- Two-blade rotor for a toy quadcopter, clockwise seen from above.
- Duty: 0.42 N of lift at 7,000 rpm for no more than 4 mN m. It will hit furniture.
- Shaft (z from the floor, mm): 2.46 across, end at z = 63.7, with a drive flat 1.0 from the centre over the top 6. Its end is tapped M1.4 for a screw with a 4.0 flange, which must seat on the steel.
- Below: a bearing's top face at z = 53.7, which needs 0.25 of clearance. A cover reaches z = 56.2 out to 19 from the axis, with a 6.2 hole for the rotor's stem.
- Beside: equal rotors on axes 123 and 126 away, and a guard 70.5 from the axis.
- An owner changes it with one screwdriver.
- 100,000 a year.

Neighbours 123 mm away cap the diameter; 116 mm leaves 7 mm between tips. I mould it in PP, which bends on a knock. At 42.5 m/s tip speed the spin stress is about 900 x 42.5² / 2 = 0.8 MPa, so strength isn't the limit.

The blades are cambered aerofoils with a round nose. The chord is 18.2 mm at 20 mm radius and 10.7 mm at 50 mm. It slopes by about 18 degrees at 20 mm, 13.5 at 50 mm and 11 at the tip. Thickness falls from 1.45 mm at 10 mm radius to 0.85 mm at the tip. Behind a crease each blade thins to a 0.72 mm flap with a fine edge. The lift is an estimate, to be tested.

The bore is D-shaped over its top 5.85 mm and runs right through, so the screw can reach the shaft's end. Its flange sits in a 4.5 mm recess and only keeps the rotor on. The recess's floor and the top of the D lie at z = 63.55, 0.15 mm below the shaft's end. Were they level with it, a hub moulded 0.1 mm too tall would be squeezed before the screw met steel; now that hub still has 0.05 mm to spare. The price is 0.15 mm of play along the shaft, which lift takes up against the flange. The mould parts along the middle of the blades.

The part in build123d (millimetres):

```python
"""Rotor B."""

import functools
import math
from build123d import *

DRAFT, PLAY, LEAD_IN = 0.75, 0.15, 0.3
BUSH_BORE = 2.5
BUSH_L = 2
UPPER_BUSH = 51.7
END_FLOAT = 0.5
RUNNING_PLAY = 0.04
SHAFT_TOP = 63.7
SHAFT_D = BUSH_BORE - RUNNING_PLAY
FLAT_L = 6
FLAT_AT = 1.0
ROTOR_R = 58
TRAILING_EDGE = [(17.5, 12.7), (ROTOR_R, 4.5)]
BLADE = [((0, -6), 0), ((40, -6), 0), ((ROTOR_R, -4.3), 3.4), (TRAILING_EDGE[1], 3.6), (TRAILING_EDGE[0], 4), ((6, 5.2), 2), ((0, 4.2), 0)]  # trims tip and trailing edge: corners, radii
BLADE_ROWS = [(1.5, -4.5, 5.4, 0.02, 0.010, 1.8, 1.0), (10, -5.2, 5.4, 0.15, 0.014, 1.45, 0.95), (20, -5.15, 5.4, 0.21, 0.016, 1.2, 0.92), (30, -4.85, 5.4, 0.23, 0.017, 1.05, 0.9),
              (40, -4.55, 5.2, 0.225, 0.018, 0.98, 0.85), (50, -4.25, 4.1, 0.205, 0.019, 0.9, 0.76), (60, -3.95, 2.2, 0.18, 0.020, 0.85, 0.73)]
AEROFOIL = [(0.02, 0.42, 0), (0.1, 0.82, 0), (0.33, 1, 0), (0.68, 0.62, 0.38), (1, 0, 1)]  # (share of the way from nose to crease, shares of the two thicknesses)
CREASE_W, FLAP_T, TAIL_RUN, TAIL_T = 0.3, 0.72, 1.4, 0.3  # behind the crease the blade steps down to a flap, as thin as PP fills, that runs out to a fine edge
BLADE_Z = 63
HUB_D, HUB_TOP, HUB_NECK, STEM_D, RECESS_D = 10.4, 64.7, 61, 5, 4.5


def slope(degrees):
    return math.tan(math.radians(degrees))


def polygon(points, plane=Plane.XY):
    return Face(Wire.make_polygon([plane.from_local_coords(p) for p in points]))


def level(z):
    return Plane.XY.offset(z)


def turned(profile):
    """A solid of revolution about z, from corners (radius, z)."""
    return Solid.revolve(polygon(profile, Plane.XZ), 360, Axis.Z)


def post(d, root, tip):
    """A boss or core pin that is d across at its tip, with draft toward its root."""
    return turned([(0, root), (d / 2 + abs(tip - root) * slope(DRAFT), root), (d / 2, tip), (0, tip)])


def bore(d, mouth, end):
    """A straight hole with a lead-in at its mouth."""
    way = math.copysign(LEAD_IN, end - mouth)
    return turned([(0, mouth), (d / 2 + LEAD_IN * 0.7, mouth), (d / 2, mouth + way), (d / 2, end), (0, end)])


def camber_point(radius, pitch, camber, y, above=0):
    """A point of a blade's section, that far from its middle line."""
    return Vector(radius, y, BLADE_Z - pitch * y - camber * y * y + above * math.hypot(1, pitch + 2 * camber * y))


def aerofoil(radius, nose, crease, pitch, camber, thick, at_crease):
    """A blade's section: round at the nose, thickest a third of the way to the crease, then a flap that is tapered at the trailing edge."""
    def point(y, above):
        return camber_point(radius, pitch, camber, y, above)

    (r0, y0), (r1, y1) = TRAILING_EDGE
    tail = y0 + (y1 - y0) * (radius - r0) / (r1 - r0) + PLAY
    top, under = ([point(nose + share * (crease - nose), way * (a * thick + b * at_crease) / 2) for share, a, b in AEROFOIL] for way in (1, -1))
    steps = [math.sqrt(share) for share, *_ in AEROFOIL]
    body = Edge.make_spline([*under[::-1], point(nose, 0), *top], parameters=[*(-step for step in steps[::-1]), 0, *steps])
    shoulder, step = tail - TAIL_RUN, at_crease - FLAP_T
    flap_top, flap_under = (Edge.make_spline([point(y + (shoulder - y) * share, way * FLAP_T / 2 - (1 - share) * step / 2) for share in (0, 0.5, 1)], parameters=[0, 1, 2])
                            for y, way in ((crease + CREASE_W, 1), (crease, -1)))
    edge = Wire.make_polygon([flap_top @ 1, point(tail, TAIL_T / 2), point(tail, -TAIL_T / 2), flap_under @ 1], close=False)
    return Wire([body, Edge.make_line(top[-1], flap_top @ 0), flap_top, *edge.edges(), flap_under])


def blade():
    with BuildPart() as wing:
        with BuildSketch(level(UPPER_BUSH)) as plan:
            Polygon(*(spot for spot, _ in BLADE), align=None)
            for spot, radius in BLADE:
                if radius:
                    fillet(plan.vertices().sort_by_distance(spot)[0], radius)
        extrude(amount=2 * (BLADE_Z - UPPER_BUSH))
        add(Solid.make_loft([aerofoil(*row) for row in BLADE_ROWS]), mode=Mode.INTERSECT)
    return wing.part


@functools.cache
def make_rotor_b():
    stem_foot, floor, fit, rim = UPPER_BUSH + BUSH_L + END_FLOAT / 2, SHAFT_TOP - PLAY, 0.04, (HUB_D / 2, BLADE_Z + 0.2)
    with BuildPart() as rotor:
        # stem and domed hub, which runs out into the blades
        with BuildSketch(Plane.XZ):
            with BuildLine():
                crown = TangentArc((RECESS_D / 2, HUB_TOP), rim, tangent=(1, -0.1))
                Polyline(rim, (HUB_D / 2, BLADE_Z - 0.8), (STEM_D / 2 + 0.15, HUB_NECK), (STEM_D / 2, stem_foot), (0, stem_foot), (0, HUB_TOP), crown @ 0)
            make_face()
        revolve(axis=Axis.Z)
        with PolarLocations(0, 2):
            add(blade())
        # The D-shaped bore runs through, and its flat stands on the shoulder of the shaft's. The recess's floor and the top of the D lie a little
        # under the shaft's end, so that the screw seats on steel and its flange only keeps the rotor on
        add([post(RECESS_D, HUB_TOP + 1, floor), bore(SHAFT_D + fit, stem_foot, floor)], mode=Mode.SUBTRACT)
        with Locations((FLAT_AT + fit / 2, 0, SHAFT_TOP - FLAT_L)):
            Box(0.5, SHAFT_D * 0.7, FLAT_L - PLAY, align=(Align.MIN, Align.CENTER, Align.MIN))
    return rotor.part


result = make_rotor_b()
```
